- Right inner wall of a tracked pool cleaner: carries its running gear and handle, and separates pump suction from the track. 40,000 a year; chlorinated water.
- Datum: (x forward, z above floor) at mid-length; y outward from the centre plane. All mm.
- Tub wall: y 156, with four Ø8.6 screw bosses to y 166 at (±104, 50), (±52, 33).
- Ø62 wheel bushes at (±172, 43), entering from the ends; tracks pull them inward.
- Guide wheels, bore 14.4, y 169–193, at (±40, 92); Ø14 sockets in the side cover steady the ends of their posts from y 193.6.
- Motor nose Ø28 at (0, 96); brush bush Ø18.6 at (0, 22.85), with its 3.5 screw at (19.5, 22.85).
- Handle slider, 19 wide, on a 200 radius about (−36, −2), from −15° to +10° off vertical in 5° stops. A Ø8 pin with a Ø14 head, 7° ahead, locks it. Lift: 124 N at y 200.
- Slot cover on the wall's inner face, to keep the suction off the slider's slit: 3.5 screws at (−61.4, 178.7), (−4.3, 177.7).
- Side cover joins at (±122, 34), (72, 140), (−76, 150); top frame at (72, 202), (−106, 202).
- Shell above: 0.2 gap.

So many seats on one wall call for a moulding, and ABS suits a wet place that is mostly shaded; only the slot's rim shows through the shell. The wall is 3 mm, with ribs 8.5 mm high beside the track.

The lift acts about 42 mm outside the wall: 124 N × 42 mm = 5.2 N m of twist. Ribs up to 22 mm deep therefore run up to the slot from below, and a zigzag stiffens its roof.

The slot's floor keeps the full 3 mm. It has an 8.4 mm slit and six 14.4 mm notches, 17.4 mm apart. The pin's head bears on 5.6 × 3 mm there, at 7.4 MPa if it took the whole lift.

Each wheel bush snaps into a C-shaped seat whose mouth is about 61 mm wide. The mouths face the machine's ends, so the tracks pull the bushes into the closed side. Hollow posts carry the guide wheels, which keeps their walls near 2.5 mm. A small post at (0, 53) carries nothing on this side.

The model, in CadQuery:

```python
"""Right side plate: the left one, mirrored, so that outward is -Y in the result."""

import math
import cadquery as cq

WALL = 2.5
DRAFT = 0.7
ROOT_R = 0.6
CLOSE = 0.2  # the gap where the chassis meets the skin and shuts the pump's suction room off from the pool; the suction draws it shut
BOSS_D, PILOT_D, CLEAR_D = 8.6, 3.3, 4.6  # for 4.2 thread-forming screws
SMALL_BOSS_D = 7.4
SMALL_PILOT_D = 2.7
SKIN_ROWS = [(-10, 305, 305, 203, 12, 10), (50, 239, 239, 202, 11, 10), (76, 211, 211, 201, 8.4, 9.4), (88, 198, 198, 200.5, 6.3, 8.4),
             (100, 186, 186, 199.5, 4.3, 7.2), (114, 175.5, 175.5, 198.5, 3, 6.3), (130, 169, 169, 197.5, 2.35, 5.7), (146, 166, 166, 196.5, 2.1, 5.5),
             (170, 163, 164, 195, 2.1, 5.1), (186, 156, 161, 193, 2.2, 4.8), (201, 144, 155, 190, 2.25, 4.5), (216, 127, 144, 184, 2.3, 4.1),
             (230, 104, 126, 172, 2.3, 3.6), (242, 76, 99, 149, 2.2, 3), (250, 50, 67, 113, 2.1, 2.5), (255, 26, 35, 62, 2, 2.1), (256.5, 12, 15, 28, 2, 2)]
LID_GAP = WALL + CLOSE
LEDGE_CORNERS = {1: (16, 189), -1: (-59, 200)}  # (x, z) where the side plates step down under the ledges
FRAME_SCREWS, FRAME_SCREW_Y, FRAME_SEAT_Z = (72, -106), 152.6, 202
SLOT_X, SLOT_Z, SLOT_R, SLOT_SPAN, SLOT_HALF = -36, -2, 200, 19, 12.5
LATCH_STEP = 7
NOTCH_STEP = 5
SLIDE_RANGE = (-15, 10)
LATCH_D = 8
SLOT_EAR_R = 182.5
SLOT_EAR_ANGLE = 9
AXLE_X = 172
AXLE_Z = 43
DRIVE_Z, GUIDE_X, GUIDE_Z, GUIDE_R = 96, 40, 92, 14  # the guide wheels pass the lugs on the pinion by 1.6, so that the teeth can't climb out
GEAR_Y = 169
GUIDE_POST_D, GUIDE_POST_Y, GUIDE_SHOULDER_Y = 14, 198, GEAR_Y - 0.1
BUSH_R = 31
MODULE, DRIVE_TEETH, IDLER_TEETH, BRUSH_TEETH, MESH_PLAY = 1.5, 34, 23, 17, 0.2
SPUR_Y = 160.5
IDLER_POST_D = 9.4
IDLER_POST_Y = 171
IDLER_Z = DRIVE_Z - MODULE * (DRIVE_TEETH + IDLER_TEETH) / 2 - MESH_PLAY
MIDDLE_Z = IDLER_Z - MODULE * (IDLER_TEETH + BRUSH_TEETH) / 2 - MESH_PLAY
BUSH_TAB = 19.5
BRUSH_SEAT_D = 18.8
TUB_Y = 156
TUB_Z0 = 12
PLATE_T = 3
PLATE_Y = TUB_Y + PLATE_T
PLATE_SCREWS = [(-104, 50), (-52, 33), (52, 33), (104, 50)]  # (x, z)
PLATE_SEAT_Y, PLATE_RIB_H = 166, 8.5
COVER_SCREWS = (-122, 122)
COVER_SCREW_Y = 163.5
COVER_SEAT_Z = 34
COVER_HOOKS = [(72, 140), (-76, 150)]
HOOK_W = 13
NOSE_D = 28


def slope(degrees=DRAFT):
    return math.tan(math.radians(degrees))


def peg(at, way, length, d, draft=DRAFT):
    """A boss or core pin that narrows from its root."""
    if not draft:
        return cq.Solid.makeCylinder(d / 2, length, cq.Vector(at), cq.Vector(way))
    return cq.Solid.makeCone(d / 2, d / 2 - length * slope(draft), length, cq.Vector(at), cq.Vector(way))


def block(at, width, length, height, draft=DRAFT, along=(1, 0, 0)):
    """A drafted block, width along X or as told, that grows from at along Y; a negative height grows against it."""
    base = cq.Workplane(cq.Plane(at, along, (0, 1, 0))).rect(width, length)
    if not draft:
        return base.extrude(height).val()
    less = 2 * abs(height) * slope(draft)
    return base.workplane(offset=height).rect(width - less, length - less).loft().val()


def box(x0, x1, y0, y1, z0, z1):
    return cq.Solid.makeBox(x1 - x0, y1 - y0, z1 - z0, cq.Vector(x0, y0, z0))


def corners(part, where):
    """The sharp inside edges of a part whose middle lies where asked."""
    sides, found = {}, []
    for face in part.Faces():
        for edge in face.Edges():
            sides.setdefault(edge.hashCode(), (edge, []))[1].append(face)
    for edge, faces in sides.values():
        if len(faces) == 2 and where(at := edge.positionAt(0.5)):
            first, second = (face.normalAt(at) for face in faces)
            if first.cross(second).Length > 0.3:
                # At an inside edge a face lies on the side that the other one looks to
                beside = at + (second - first * first.dot(second)).normalized() * 0.01
                if faces[0].distance(cq.Vertex.makeVertex(beside.x, beside.y, beside.z)) < 0.005:
                    found.append(edge)
    return found


def level(value, *levels):
    return any(abs(value - each) < 0.01 for each in levels)


def on_slot(angle, r=SLOT_R):
    """(x, z) on the middle line of the handle's slot, or on another arc about its centre."""
    return SLOT_X + r * math.sin(math.radians(angle)), SLOT_Z + r * math.cos(math.radians(angle))


def slot(y, length, half, draft=0.0, span=(-SLOT_SPAN, SLOT_SPAN)):
    """A bar along Y with the curved slot's outline."""
    angles, outlines = (span[0], sum(span) / 2, span[1]), []
    for level_y, reach in ((y, half), (y + length, half - abs(length) * slope(draft))):
        outer = [on_slot(angle, SLOT_R + reach) for angle in angles]
        inner = [on_slot(angle, SLOT_R - reach) for angle in angles]
        outlines.append(
            cq.Workplane("XZ", origin=(0, level_y, 0))
            .moveTo(*outer[0])
            .threePointArc(outer[1], outer[2])
            .tangentArcPoint(inner[2], relative=False)
            .threePointArc(inner[1], inner[0])
            .tangentArcPoint(outer[0], relative=False)
            .close()
            .val()
        )
    return cq.Solid.makeLoft(outlines)


def evened(rows, count):
    """Rows at even steps, on curves that never overshoot the given ones."""
    steps = [math.dist(a[:4], b[:4]) for a, b in zip(rows, rows[1:])]
    rates = [[(v - u) / h for u, v in zip(a, b)] for a, b, h in zip(rows, rows[1:], steps)]
    slopes = [rates[0], *([2 * p * q / (p + q) if p * q > 0 else 0 for p, q in zip(a, b)] for a, b in zip(rates, rates[1:])), rates[-1]]
    out = []
    for i in range(count):
        s, k = i * sum(steps) / (count - 1), 0
        while k < len(steps) - 1 and s > steps[k]:
            s, k = s - steps[k], k + 1
        t, h = s / steps[k], steps[k]
        out.append([(1 + 2 * t) * (1 - t) ** 2 * a + t * (1 - t) ** 2 * h * p + t * t * (3 - 2 * t) * b + t * t * (t - 1) * h * q
                    for a, b, p, q in zip(rows[k], rows[k + 1], slopes[k], slopes[k + 1])])
    return out


def ring(z, ahead, behind, half, ends, sides, count=14):
    """Evenly spaced points round one level of the skin."""
    fine = [((ahead + behind) / 2 * math.cos(t) ** (2 / ends), half * math.sin(t) ** (2 / sides)) for t in (k * math.pi / 600 for k in range(300))] + [(0, half)]
    run = [0]
    for u, v in zip(fine, fine[1:]):
        run.append(run[-1] + math.dist(u, v))
    quarter = []
    for k in range(count):
        s = run[-1] * k / count
        i = max(j for j, length in enumerate(run) if length <= s)
        quarter.append([u + (v - u) * (s - run[i]) / (run[i + 1] - run[i]) for u, v in zip(fine[i], fine[i + 1])])
    quarter.append((0, half))
    front, middle = quarter[::-1] + [(x, -y) for x, y in quarter[1:-1]], (ahead - behind) / 2
    return [cq.Vector(middle + x, -y, z) for x, y in front] + [cq.Vector(middle - x, y, z) for x, y in front]


def skin(inset=0.0):
    """The body that lids, top frame, end panels and side covers are cut from."""
    grid, wires = [ring(*row) for row in evened(SKIN_ROWS, 29)], []
    for i, row in enumerate(grid):
        below, above = grid[max(i - 1, 0)], grid[min(i + 1, len(grid) - 1)]
        points = [p - (row[(j + 1) % len(row)] - row[j - 1]).cross(above[j] - below[j]).normalized() * inset for j, p in enumerate(row)]
        if i in (0, len(grid) - 1):
            points = [cq.Vector(p.x, p.y, row[0].z - inset * (1 if i else 0.2)) for p in points]
        wires.append(cq.Wire.assembleEdges([cq.Edge.makeSpline(points, periodic=True, parameters=list(range(len(points) + 1)))]))
    return cq.Solid.makeLoft(wires)


def plate_cups(grow):
    """The side plate's hollow cups, for the tub's bosses and under the guide wheels' posts, as rooms grown by a wall."""
    cups = [peg((x, TUB_Y, z), (0, 1, 0), PLATE_SEAT_Y - TUB_Y + grow, BOSS_D + 0.3 + 2 * grow) for x, z in PLATE_SCREWS]
    return cups + [peg((x, TUB_Y, GUIDE_Z), (0, 1, 0), GUIDE_SHOULDER_Y - WALL - TUB_Y + grow, GUIDE_POST_D + 2 * grow) for x in (-GUIDE_X, GUIDE_X)]


def guide_posts(grow):
    """The hollow posts of the guide wheels, likewise."""
    return [peg((x, TUB_Y, GUIDE_Z), (0, 1, 0), GUIDE_POST_Y - WALL - TUB_Y + grow, GUIDE_POST_D + 0.35 - 2 * WALL + 2 * grow, 0.55) for x in (-GUIDE_X, GUIDE_X)]


def rib(a, b, high, thick=2.2):
    """A rib on the outside of the left side plate, from (x, z) to (x, z)."""
    middle = ((a[0] + b[0]) / 2, PLATE_Y, (a[1] + b[1]) / 2)
    return block(middle, math.dist(a, b), thick, high, along=(b[0] - a[0], 0, b[1] - a[1]))


def plate_ribs():
    """Low ribs beside the track, and deep ones above it that take the handle's pull from its slot; a zigzag stiffens the roof of the slot."""
    low, waist, belly = PLATE_RIB_H, 126, 62
    ribs = [rib((-145, waist), (145, waist), low), rib((-110, 166), (110, 166), low), rib((88, waist), (88, 166), low)]
    for end in (-1, 1):
        ribs += [rib((end * 24, belly), (end * 125, belly), low), rib((end * (GUIDE_X + 8), GUIDE_Z), (end * 125, GUIDE_Z), low)]
        ribs += [rib((end * x, z0), (end * x, z1), low) for x, z0, z1 in ((GUIDE_X, 20, GUIDE_Z - 8), (GUIDE_X, GUIDE_Z + 8, waist), (88, 20, waist), (COVER_SCREWS[1], COVER_SEAT_Z + 13, waist))]
    ribs += [rib((x, waist - 0.2), on_slot(angle, SLOT_R - SLOT_HALF + 4), 22, 2.5) for x, angle in ((-88, -19.5), (-GUIDE_X - 4, -12.5), (-GUIDE_X + 4, 2), (GUIDE_X - 4, 14.5), (GUIDE_X + 4, 20.5))]
    turns = [on_slot(angle, SLOT_R + rise) for angle, rise in ((-7, 8.5), (-3.5, 30), (0, 8.5), (3.5, 30), (7, 8.5), (10.5, 30), (14, 8.5))]
    middle = cq.Wire.makePolygon([cq.Vector(x, PLATE_Y, z) for x, z in turns])
    root = middle.offset2D(1.25, "arc")[0]
    tip = middle.offset2D(1.25 - 28 * slope(), "arc")[0].translate(cq.Vector(0, 28, 0))
    zigzag = cq.Solid.makeLoft([root, tip])
    return ribs + [zigzag]


SLOT_RUN = (SLIDE_RANGE[0], SLIDE_RANGE[1] + LATCH_STEP)
SLOT_MIDDLE = sum(SLOT_RUN) / 2
SLOT_SCREWS = [on_slot(SLOT_MIDDLE + way * SLOT_EAR_ANGLE, SLOT_EAR_R) for way in (-1, 1)]


def make_left_plate():
    """Carries the wheel bushes, guide wheels, gears, side cover and handle's slot, and walls the suction room off from the track."""
    mouth = AXLE_X + 7
    plate = (
        cq.Workplane("XZ", origin=(0, TUB_Y, 0))
        .polyline([(-AXLE_X, TUB_Z0), (AXLE_X, TUB_Z0), (mouth, 80), (mouth + 4, 90), (mouth + 4, 250), (-mouth - 4, 250), (-mouth - 4, 90), (-mouth, 80)])
        .close()
        .extrude(-PLATE_T)
        .val()
    )
    plate = plate.fuse(*plate_ribs()).clean()
    plate = plate.fuse(slot(PLATE_Y, 21, SLOT_HALF + 1.2, 4.5)).clean()
    plate = plate.fuse(*plate_cups(WALL), peg((0, TUB_Y, DRIVE_Z), (0, 1, 0), 8, NOSE_D + 5.4)).clean()
    plate = plate.fuse(*[peg((end * AXLE_X, TUB_Y, AXLE_Z), (0, 1, 0), PLATE_SEAT_Y + 1 - TUB_Y, 2 * BUSH_R + 7.4, 1.5) for end in (-1, 1)]).clean()
    plate = plate.fillet(ROOT_R, corners(plate, lambda at: PLATE_Y - 0.1 < at.y < PLATE_Y + PLATE_RIB_H - 0.1 or at.z > SLOT_R - 2 * SLOT_HALF and at.y < PLATE_Y + 20)).clean()
    plate = plate.intersect(skin(WALL + CLOSE)).clean()
    under_ledges = skin(LID_GAP + WALL + CLOSE)
    plate = plate.cut(*[box(*sorted((x, end * 200)), 150, 200, z, 260).cut(under_ledges) for end, (x, z) in LEDGE_CORNERS.items()]).clean()
    plate = plate.cut(*[cut for end in (-1, 1) for cut in (peg((end * AXLE_X, GEAR_Y, AXLE_Z), (0, -1, 0), GEAR_Y - TUB_Y, 2 * BUSH_R + 0.3, 0.55),
                                                           block((end * (mouth + 20), GEAR_Y, 39), 40.3, 80, TUB_Y - GEAR_Y),
                                                           block((end * (AXLE_X - BUSH_R), GEAR_Y, AXLE_Z), 9, 4.3, TUB_Y - GEAR_Y))]).clean()
    plate = plate.fuse(*guide_posts(WALL), peg((0, TUB_Y, MIDDLE_Z), (0, 1, 0), PLATE_T + 1, BRUSH_SEAT_D + 5)).clean()
    plate = plate.cut(*plate_cups(0), *guide_posts(0)).clean()
    # The idler gear's post, and bosses for the brush bush and the slot cover
    plate = plate.fuse(peg((0, PLATE_Y, IDLER_Z), (0, 1, 0), SPUR_Y - 0.2 - PLATE_Y, IDLER_POST_D + 4.6),
                       peg((0, PLATE_Y, IDLER_Z), (0, 1, 0), IDLER_POST_Y - PLATE_Y, IDLER_POST_D + 0.1, 0.55)).clean()
    plate = plate.fillet(0.5, corners(plate, lambda at: level(at.y, GUIDE_SHOULDER_Y, GUIDE_SHOULDER_Y - WALL, SPUR_Y - 0.2) and at.z < GUIDE_Z + GUIDE_R)).clean()
    small_bosses = [(BUSH_TAB, MIDDLE_Z), *SLOT_SCREWS]
    plate = plate.fuse(
        *[peg((x, TUB_Y, z), (0, 1, 0), PLATE_SEAT_Y - TUB_Y, SMALL_BOSS_D + 0.2) for x, z in small_bosses],
        # Bosses for the side cover's arms
        *[block((x, PLATE_Y, COVER_SEAT_Z + 7), BOSS_D, 14, COVER_SCREW_Y + BOSS_D / 2 - PLATE_Y, 0.55) for x in COVER_SCREWS],
    ).clean()
    plate = plate.cut(
        peg((0, IDLER_POST_Y, IDLER_Z), (0, -1, 0), 13, PILOT_D + 0.1, 0.55),
        *[peg((x, TUB_Y, z), (0, 1, 0), 8, SMALL_PILOT_D + 0.1) for x, z in small_bosses],
        *[peg((x, COVER_SCREW_Y, COVER_SEAT_Z), (0, 0, 1), 12, PILOT_D + 0.1) for x in COVER_SCREWS],
        *[peg((x, TUB_Y, z), (0, 1, 0), 25, CLEAR_D, 0) for x, z in PLATE_SCREWS],
        peg((0, TUB_Y, MIDDLE_Z), (0, 1, 0), 12, BRUSH_SEAT_D, 0),
        peg((0, TUB_Y, DRIVE_Z), (0, 1, 0), 12, NOSE_D + 0.7),
        # Windows for the side cover's hooks, and notches for the top frame's screw wells
        *[block((x, TUB_Y, z - 2.4), HOOK_W + 0.8, 4.8, PLATE_T, 0) for x, z in COVER_HOOKS],
        *[block((x, GEAR_Y, FRAME_SEAT_Z + 25), 13.4, 50, TUB_Y - GEAR_Y, 0) for x in FRAME_SCREWS],
    ).clean()
    # The handle's slot, with the latch's notches in its floor
    plate = plate.fuse(slot(TUB_Y, 45, SLOT_HALF, DRAFT).intersect(skin(-0.8))).clean()
    channel = cq.Workplane(obj=slot(200, PLATE_Y - 200, SLOT_HALF - 1.9, DRAFT)).edges("<Y").fillet(ROOT_R / 2).val()
    notches = [peg((x, TUB_Y, z), (0, 1, 0), PLATE_T, 14.4, 0) for x, z in (on_slot(LATCH_STEP + angle) for angle in range(SLIDE_RANGE[0], SLIDE_RANGE[1] + 1, NOTCH_STEP))]
    plate = plate.cut(channel, slot(TUB_Y, PLATE_T, LATCH_D / 2 + 0.2, 0, SLOT_RUN), *notches).clean()
    # Bosses for the top frame
    plate = plate.fuse(
        *[peg((x, FRAME_SCREW_Y, FRAME_SEAT_Z), (0, 0, -1), 13, BOSS_D - 0.6, 0) for x in FRAME_SCREWS],
        *[box(x - 4, x + 4, FRAME_SCREW_Y, TUB_Y, FRAME_SEAT_Z - 13, FRAME_SEAT_Z) for x in FRAME_SCREWS],
    ).clean()
    return plate.cut(*[peg((x, FRAME_SCREW_Y, FRAME_SEAT_Z), (0, 0, -1), 11.2, PILOT_D) for x in FRAME_SCREWS]).clean()


part = make_left_plate()

result = cq.Workplane(obj=part.mirror("XZ"))
```
